On a syringe pump's deck, this block holds the syringe barrel and the free ends of the drive's rods and screw. Millimetres: x from the screw's axis, y outward from the face towards the drive, z from the deck.
- Barrels 8 to 32 in diameter lie along y over x0, without loose adapters. The flange pushes outward on face y0 with 254 N, along an axis up to z46.
- Deck: M5 screws from below, x±15, y19.
- Guide rods: 9.49 diameter, x±29, z31, entering 8.
- Screw's bush: 10 diameter, 10 long, z13.
- Barrel clamp: 5.95 post at x-29.5, y19, passing into the deck; M4 thumbscrew from the outer end, z24. Its arm, 9.5 wide, must sink to z29.5 towards x0.
- Flange bracket: side arms 11.5 high about z18, inner faces x±38.15, bend radius 2.25; M4 thumbscrews at y10.
- Room: x±40.2, y40.
- Drips, ethanol. 1000 a year.

One 90 degree V takes every barrel without adapters. It is 14.5 mm deep, so its flanks are 20.5 mm long, and a 32 mm barrel touches them 16 mm from the apex. The apex stays 5.5 mm above the screw's bush.

The push tries to tip the block over its outer bottom edge. At a length of 38 mm the screws stand 19 mm from that edge and share 254 x 46 / 19 = 615 N from the push alone. A shorter block would load them more.

It is milled from 6061-T6, since the rod and bush seats must line up with the drive and can be cut in one set-up. Anodising protects it from drips.

A slot 12 mm wide lets the clamp's arm down to small barrels. The rod seats are 8.5 mm deep and stop 4.5 mm short of it.

Grooves 12 mm high and 2 mm deep guide the flange bracket's arms. Their inner corners are chamfered by 2.3 mm, because a sharp corner would meet the bracket's bends before the bracket lay flat. The bends start at x35.9, or at x35.75 when the bracket takes up its 0.15 mm of side play, and the chamfer starts at x35.7. A chamfer of 1.5 mm would start at x36.5 and hold the bracket 0.08 mm off the face.

The part in FreeCAD (millimetres):

```python
"""Holder. The origin lies on the deck under the block's middle and y runs towards the drive: the brief's y is 19 less this y."""

import FreeCAD as App
import Part
from FreeCAD import Vector

ROD_X = 29
ROD_Z = 31
ROD_HOLE = 9.525
ROD_IN = 8
SCREW_Z = 13
BEND_CHAMFER = 2.3
HOLDER_W, HOLDER_L, HOLDER_H, HOLDER_R, VEE = 80, 38, 38, 1.5, 14.5
GROOVE_Z, GROOVE_W, GROOVE_DEEP, SIDE_SCREW_IN = 18, 12, 2, 10
SLOT_W, SLOT_Z, POST_X, POST_HOLE, LOCK_Z = 12, 29.5, -29.5, 6, 24
HOLDER_BOLT_X = 15
BOLT_TAP = 14
SIDE_TAP = 8.5
TAIL_BUSH_D = 10
TAIL_BUSH_L = 10
X, Y, Z = Vector(1, 0, 0), Vector(0, 1, 0), Vector(0, 0, 1)


def prism(points, direction):
    """Extrude the closed polygon through the points."""
    return Part.Face(Part.makePolygon(points + points[:1])).extrude(direction)


side = HOLDER_W / 2 - GROOVE_DEEP
back = HOLDER_L / 2
groove_bottom = GROOVE_Z - GROOVE_W / 2

holder = Part.makeBox(HOLDER_W, HOLDER_L, HOLDER_H, Vector(-HOLDER_W / 2, -back, 0))
top_sides = [
    e for e in holder.Edges
    if abs(e.CenterOfMass.z - HOLDER_H) < 0.01 and abs(abs(e.CenterOfMass.x) - HOLDER_W / 2) < 0.01
]
holder = holder.makeFillet(HOLDER_R, top_sides)

cuts = [
    prism(
        [Vector(0, -back, HOLDER_H - VEE), Vector(VEE, -back, HOLDER_H), Vector(-VEE, -back, HOLDER_H)],
        Y * HOLDER_L,
    )
]
for s in (-1, 1):
    cuts.append(Part.makeBox(
        2 * GROOVE_DEEP, HOLDER_L, GROOVE_W,
        Vector(s * HOLDER_W / 2 - GROOVE_DEEP, -back, groove_bottom),
    ))
    # room for the flange bracket's bends
    corner = Vector(s * side, back, groove_bottom)
    cuts.append(prism(
        [corner + d * BEND_CHAMFER for d in (X, Y, -X, -Y)],
        Z * GROOVE_W,
    ))

cuts.append(Part.makeBox(HOLDER_W / 2, SLOT_W, HOLDER_H, Vector(-HOLDER_W / 2, -SLOT_W / 2, SLOT_Z)))
cuts.append(Part.makeCylinder(POST_HOLE / 2, HOLDER_H + 2, Vector(POST_X, 0, -1)))
cuts.append(Part.makeCylinder(2, HOLDER_L / 2, Vector(POST_X, -back, LOCK_Z), Y))
for s in (-1, 1):
    cuts.append(Part.makeCylinder(ROD_HOLE / 2, ROD_IN + 0.5, Vector(s * ROD_X, back, ROD_Z), -Y))
cuts.append(Part.makeCylinder(TAIL_BUSH_D / 2, TAIL_BUSH_L + 0.5, Vector(0, back, SCREW_Z), -Y))
for s in (-1, 1):
    cuts.append(Part.makeCylinder(2, SIDE_TAP, Vector(s * side, back - SIDE_SCREW_IN, GROOVE_Z), X * -s))
for s in (-1, 1):
    cuts.append(Part.makeCylinder(2.5, BOLT_TAP, Vector(s * HOLDER_BOLT_X, 0, 0)))

for tool in cuts:
    holder = holder.cut(tool)

result = holder.removeSplitter()
Part.show(result)
```
